Rollers round the rim of a wheelchair's right front wheel throw water up and back, toward the rider's feet and the frame. A guard is needed that moves with the wheel's suspension arm.

Requirements, from the wheel's axis; "out" is the distance from the chair's mid-plane toward the rider's right:
- The wheel is 254 mm in diameter and 70 mm wide, centred 285 out.
- The arm offers two M4 seats at 243 out: 30 behind and 11 above the axis, 58 behind and 26 above.
- The axle's 18 mm collar passes through the guard.
- Cover the tread from no more than 15 mm behind its top, rearward and down to 50 mm above axle height.
- Stay within 300 out, and within 170 of the axis.
- Shoes will knock it; it must flex and not crack.
- 3,000 a year.

Polypropylene bends under a shoe and comes back, and it takes no harm from road dirt. It must be an impact copolymer, since the plain homopolymer turns brittle near 0 °C. The guard is one moulding with a 2.4 mm wall.

A flat disc lies on the arm's seats at 243 mm out and leaves 4.6 mm to the rollers, whose inner sides reach 250. From there the wall flares into a hood of 151 mm outside radius, about 21 mm clear of the tread. Because the guard rides on the arm, these gaps stay the same over the whole travel.

The hood's outer lip turns down to 139 mm radius at 294 mm out, so that water runs back inside. That lip is an undercut: the mould parts along the hood's crest, and a slide forms the inside and leaves downward, tilted 1° outward so that it lifts off the flat disc.

The hood doesn't cover the tread's whole width: it ends 294 mm out and the wheel at 320, so the outer 26 mm stay bare. Full cover needs a hood that reaches 320, which is 20 past the limit, and the bead on its leading edge would then stand at 323. Within the limit only 3 mm are left to gain, since this hood's bead stands at 297. The lead engineer has to choose before the mould is cut: a limit of 323 and a wider hood, or this hood and a bare strip that still throws water.

The free leading edge carries a bead that stands 3 mm proud, since it meets shoes first. Two 4.5 mm holes take the screws, and a 22 mm hole passes the axle's collar.

CAD program (FreeCAD, mm):

```python
"""Front mudguard right.

The origin lies on the wheel's axis, in the chair's mid-plane. X runs rearward, Y up and Z toward the rider's left, so this guard lies at -Z.
It is drawn as the left one, with heights from the ground, then moved to the axis and mirrored.
"""

import math
import FreeCAD as App
import Part
from FreeCAD import Vector

UP = Vector(0, 0, 1)
SKIN = 2.4  # wall of the moulded covers
CLEAR = {3: 3.4, 4: 4.5, 5: 5.5, 6: 6.6, 8: 9}
WHEEL_R = 127
FRONT_AXLE = (0, WHEEL_R)
GUARD_SCREWS, GUARD_X = [(30, 138), (58, 153)], 243
GUARD_SECTION, GUARD_CREST, GUARD_BEAD = [(2, GUARD_X, 0), (117, GUARD_X, 36), (137, 253, 34), (151, 272, 24), (150, 291, 10), (139, 294, 0)], 279.3, 3  # (radius, distance out, corner radius); how far out the hood's top lies; the height of the bead on its leading edge
FRONT_GUARD = [(-20, 108, 12), (70, 112, 30), (152, 172, 6), (152, 300, 5), (12, 300, 5), (6, 245, 60), (-22, 170, 60)]
GUARD_EDGE = [(-40, 176, 1), (-14, 176, 1), (9, 244.5, 57), (15, 300, 1), (-40, 300, 1)]


def cored(at, along, d, depth, draft=0.5):
    """A hole that a pin of the mould forms."""
    r, taper = d / 2, math.tan(math.radians(draft))
    return Part.makeCone(r + taper, r - depth * taper, depth + 1, Vector(*at) - along, along)


def outline(points, z, inset=0.0, least=0.4):
    """The wire of lines and tangent arcs that runs counter-clockwise through corners, (x, y, radius), at height z, moved inward by inset."""
    count, corners = len(points), [Vector(x, y, z) for x, y, _ in points]
    runs = []
    for i in range(count):
        step = corners[(i + 1) % count] - corners[i]
        length = step.Length
        way = step.normalize()
        runs.append((way, Vector(way.y, -way.x, 0), length))
    turns = [math.atan2(runs[i - 1][0].cross(runs[i][0]).z, runs[i - 1][0].dot(runs[i][0])) for i in range(count)]
    wanted = [points[i][2] * math.tan(abs(turns[i]) / 2) for i in range(count)]
    room = [0.96 * runs[i][2] / max(wanted[i] + wanted[(i + 1) % count], 1e-9) for i in range(count)]
    arcs = []
    for i in range(count):
        out_before, out_after = runs[i - 1][1], runs[i][1]
        sign = math.copysign(1, turns[i])
        radius = sign * max(points[i][2] * min(1, room[i - 1], room[i]) - sign * inset, least if sign > 0 else 0.4)
        centre = corners[i] - (out_before + out_after) * ((inset + radius) / (1 + out_before.dot(out_after)))
        middle = (out_before + out_after).normalize()
        arcs.append((centre + out_before * radius, centre + middle * radius, centre + out_after * radius))
    edges = []
    for i, (start, middle, end) in enumerate(arcs):
        edges += [Part.Arc(start, middle, end).toShape(), Part.LineSegment(end, arcs[(i + 1) % count][0]).toShape()]
    return Part.Wire(edges)


def drafted(points, start, end, draft, back):
    """An outline drawn from its widest level, start, to end and to back, on its other side."""
    wires = [outline(points, z, abs(z - start) * math.tan(math.radians(draft))) for z in (back, start, end)]
    return Part.makeLoft(wires, True, True)


def bent(section, thick=0.0):
    """The edges of a line through (radius, z, corner) in the XZ plane, moved toward its left by thick, and its two ends."""
    points, ways = [Vector(r, 0, z) for r, z, _ in section], []
    for a, b in zip(points, points[1:]):
        ways.append(Vector(a.z - b.z, 0, b.x - a.x).normalize())
    moved = [p + (u + v) * (thick / (1 + u.dot(v))) for p, u, v in zip(points, [ways[0], *ways], [*ways, ways[-1]])]
    edges, start = [], moved[0]
    for before, p, after, (_, _, corner) in zip(moved, moved[1:], moved[2:], section[1:]):
        u, v = (p - before).normalize(), (after - p).normalize()
        radius, half = corner - thick, math.acos(u.dot(v)) / 2
        reach = radius * math.tan(half)
        middle = p + (v - u).normalize() * (radius / math.cos(half) - radius)
        edges += [Part.LineSegment(start, p - u * reach).toShape(), Part.Arc(p - u * reach, middle, p + v * reach).toShape()]
        start = p + v * reach
    edges.append(Part.LineSegment(start, moved[-1]).toShape())
    return edges, moved[0], moved[-1]


def strip(section, first, second):
    """The face between two such lines."""
    a, a_start, a_end = bent(section, first)
    b, b_start, b_end = bent(section, second)
    return Part.Face(Part.Wire([*a, Part.LineSegment(a_end, b_end).toShape(), *reversed(b), Part.LineSegment(b_start, a_start).toShape()]))


FRONT_GUARD_HOLES = [*[cored((*p, GUARD_X), UP, CLEAR[4], 4) for p in GUARD_SCREWS], cored((*FRONT_AXLE, GUARD_X), UP, 22, 4)]


def guard_bowl(first, second):
    bowl = strip(GUARD_SECTION, first, second).revolve(Vector(0, 0, 0), UP, 360)
    return bowl.translated(Vector(*FRONT_AXLE, 0))


def blank_front_mudguard():
    bead = guard_bowl(-GUARD_BEAD, SKIN).common(drafted(GUARD_EDGE, GUARD_CREST, 305, 1, back=GUARD_X - 9))
    guard = guard_bowl(0, SKIN).fuse(bead).removeSplitter()
    return guard.common(drafted(FRONT_GUARD, GUARD_CREST, 305, 1, back=GUARD_X - 9)).removeSplitter()


def make_front_mudguard_left():
    guard = blank_front_mudguard().cut(FRONT_GUARD_HOLES)
    return Part.Compound([guard.translated(Vector(-FRONT_AXLE[0], -FRONT_AXLE[1], 0))])


piece = make_front_mudguard_left()

result = piece.mirror(Vector(0, 0, 0), UP)
Part.show(result)
```
